- End plate of a linear stage, at the screw's free end. It supports the screw sideways only and carries two end buffers.
- Datum: seen from outside, centreline x 0, underside z 0; depth measured from the body face.
- Body: 180 × 93; M8 threads at (±67.5, 8.5), (±74, 84); 5 mm dowels, 5 proud, at (±76.5, 8.5), (±64.5, 86). The one at −76.5 sets the position. The lower threads and dowels are in the base, the upper ones in two side covers, which have 0.3 mm play on the base and are set by the plate.
- Bearing: 26 × 8, axis z 48, depth 4 to 12; it must slide as the screw warms.
- Behind the plate, the ball nut's six M5 screws, on a 38 circle at 0, ±45, 135, 180 and 225°, are tightened with the plate fitted.
- Round cover, 49.8 × 4, flush; M4 on a 38 circle at 70, 110, 250, 290°.
- Buffers: M6 studs, 10 long, at (±55, 61); 6.1 kN together in a crash.
- Strip at z 92.5; clamp 118 × 22, M4 at x 0, ±38.
- Quantity: 400 a year.

This bearing must not hold the screw lengthwise. Over 630 mm and 20 K, aluminium outgrows steel by 11 × 10⁻⁶ × 630 × 20 = 0.14 mm. The 26 mm seat therefore runs straight from the body face to the cover's recess, with no shoulder.

The plate is milled from 22 mm 6061, and the bearing seat is bored in the same set-up as the dowel holes. The dowel at −76.5 has a round hole; the one across from it has a slot, so only one sets the position.

Six 6 mm holes on the nut's 38 mm circle let a straight driver reach its screws. They leave 3 mm of metal to the bearing seat and about 3 mm to the cover's threads. The 50 mm recess, 4 mm deep, takes the cover that closes holes and bearing together.

The M8 heads sink 8 mm, the upper ones in recesses open to the top. Buffer threads are 12 mm deep.

The part in CadQuery (millimetres):

```python
"""Far plate."""

from math import cos, radians, sin
import cadquery as cq

PITCH = {3: 0.5, 4: 0.7, 5: 0.8, 6: 1.0, 8: 1.25}
TAP_DRILL = {3: 2.5, 4: 3.3, 5: 4.2, 6: 5.0, 8: 6.8}
CLEAR = {3: 3.4, 4: 4.5, 5: 5.5, 6: 6.6, 8: 9.0}
COUNTERBORE = {3: 6.0, 5: 10.0, 8: 14.0}
LEAD_IN = 0.5
EDGE_BREAK = 0.3  # on cut edges that a hand meets
DOWEL_D = 5
DOWEL_SOCKET = 6
DOWEL_DRILL = 4.8
DOWEL_SLOT = 6  # of two dowels far apart, one stands in a slot, H7 wide, that points at the other
BODY_W = 180
BODY_H = 93
AXIS_Z = 48
STRIP_Z = BODY_H - 0.5  # the strip lies in a recess, with its edges below the shoulders
RECESS_PLAY = 0.5
LOW_PORT = (67.5, 8.5)
HIGH_PORT = (74, 84)
BASE_DOWEL, COVER_DOWEL = (76.5, 8.5), (64.5, 86)  # a cover's dowels set its shoulder level with the plates
RAIL_X = 55
PLATE_T, PLATE_CORNER, NOTCH_DEPTH, NOTCH_W = 22, 1.5, 8, 18
CLAMP_L, CLAMP_T, CLAMP_XS, CLAMP_THREAD = 118, 5, (-38, 0, 38), 13
BUFFER_AT = (RAIL_X, 61)
BUFFER_THREAD = 12
FLOAT_D = 26
CAP_D = 50
CAP_T = 4
CAP_PCD = 38
CAP_THREAD = 10
CAP_HOLES = [(CAP_PCD / 2 * cos(radians(a)), CAP_PCD / 2 * sin(radians(a))) for a in (70, 110, 250, 290)]
NUT_PCD = 38
NUT_HOLES = [(NUT_PCD / 2 * cos(radians(a)), NUT_PCD / 2 * sin(radians(a))) for a in (-45, 0, 45, 135, 180, 225)]
DRIVER_D = 6  # holes in the far plate, under its cap, through which the nut's screws are tightened


def both_sides(x, z):
    return [(x, z), (-x, z)]


def facing_back(y, z=0):
    """The workplane at y that looks along -y; its second axis is up."""
    return cq.Workplane(cq.Plane(origin=(0, y, z), xDir=(1, 0, 0), normal=(0, -1, 0)))


def facing_ahead(y, z=0):
    """The workplane at y that looks along +y; its second axis is up."""
    return cq.Workplane(cq.Plane(origin=(0, y, z), xDir=(-1, 0, 0), normal=(0, 1, 0)))


def drill_depth(size, thread):
    return thread + 3 * PITCH[size]


def tapped(body, plane, points, size, thread):
    """Blind threads, with the drilled holes below them."""
    return (
        body.copyWorkplane(plane)
        .pushPoints(points)
        .cboreHole(TAP_DRILL[size], size, thread, drill_depth(size, thread))
    )


def seat(body, plane, points, d, depth):
    """Bores with a lead-in chamfer."""
    return body.copyWorkplane(plane).pushPoints(points).cskHole(d, d + 2 * LEAD_IN, 90, depth)


def dowel_holes(body, plane, points, depth):
    body = body.copyWorkplane(plane).pushPoints(points).hole(DOWEL_DRILL, depth + 2)
    return seat(body, plane, points, DOWEL_D, depth)


# The face against the body is y = 0, the outer one y = -PLATE_T
outer, inner = facing_back(-PLATE_T), facing_ahead(0)

plate = (
    cq.Workplane("XZ")
    .box(BODY_W, BODY_H, PLATE_T, centered=(True, False, False))
    .edges("|Y")
    .fillet(PLATE_CORNER)
)

# Counterbores for the four M8 screws; the upper two are open to the top
plate = (
    plate.copyWorkplane(outer)
    .pushPoints(both_sides(HIGH_PORT[0], BODY_H))
    .slot2D(2 * (BODY_H - HIGH_PORT[1]) + NOTCH_W, NOTCH_W, 90)
    .cutBlind(-NOTCH_DEPTH)
    .copyWorkplane(outer)
    .pushPoints(both_sides(*LOW_PORT))
    .hole(COUNTERBORE[8], NOTCH_DEPTH)
)
plate = plate.faces("<Y").edges().chamfer(LEAD_IN)
plate = plate.faces(">Y").edges().chamfer(EDGE_BREAK)
plate = (
    plate.copyWorkplane(outer)
    .pushPoints(both_sides(*HIGH_PORT) + both_sides(*LOW_PORT))
    .hole(CLEAR[8], PLATE_T)
)

# The base's dowel on the datum side locates the plate; the other, in a slot, only levels it
plate = dowel_holes(plate, inner, [BASE_DOWEL, *both_sides(*COVER_DOWEL)], DOWEL_SOCKET)
slot_plane = cq.Workplane("XZ", origin=(BASE_DOWEL[0], 0, BASE_DOWEL[1]))
dowel_slot = slot_plane.slot2D(DOWEL_SLOT, DOWEL_D).extrude(DOWEL_SOCKET)
slot_lead_in = slot_plane.slot2D(DOWEL_SLOT + 2 * LEAD_IN, DOWEL_D + 2 * LEAD_IN).extrude(
    2 * LEAD_IN, combine=False, taper=45
)
plate = plate.cut(dowel_slot).cut(slot_lead_in)

plate = tapped(plate, inner, both_sides(*BUFFER_AT), 6, BUFFER_THREAD)

# The strip and its clamp lie in a recess, level with the covers' own
# The broken edges of the recess, and of the open counterbores in the top face, are drawn square
recess = cq.Workplane("XY", origin=(0, -PLATE_T / 2, STRIP_Z))
plate = plate.cut(recess.box(CLAMP_L + RECESS_PLAY, PLATE_T, CLAMP_T, centered=(True, True, False)))
plate = tapped(plate, recess, [(x, 0) for x in CLAMP_XS], 4, CLAMP_THREAD)

# The cap's seat, and the bore for the float
plate = plate.copyWorkplane(facing_back(-PLATE_T, AXIS_Z)).pushPoints([(0, 0)]).hole(CAP_D, CAP_T)
plate = plate.faces("<Y").edges("%CIRCLE").edges(cq.selectors.RadiusNthSelector(-1)).chamfer(LEAD_IN)
plate = seat(plate, facing_ahead(0, AXIS_Z), [(0, 0)], FLOAT_D, PLATE_T)

cap_seat = facing_back(CAP_T - PLATE_T, AXIS_Z)
plate = tapped(plate, cap_seat, CAP_HOLES, 4, CAP_THREAD)
plate = plate.copyWorkplane(cap_seat).pushPoints(NUT_HOLES).hole(DRIVER_D, PLATE_T)

result = plate
```
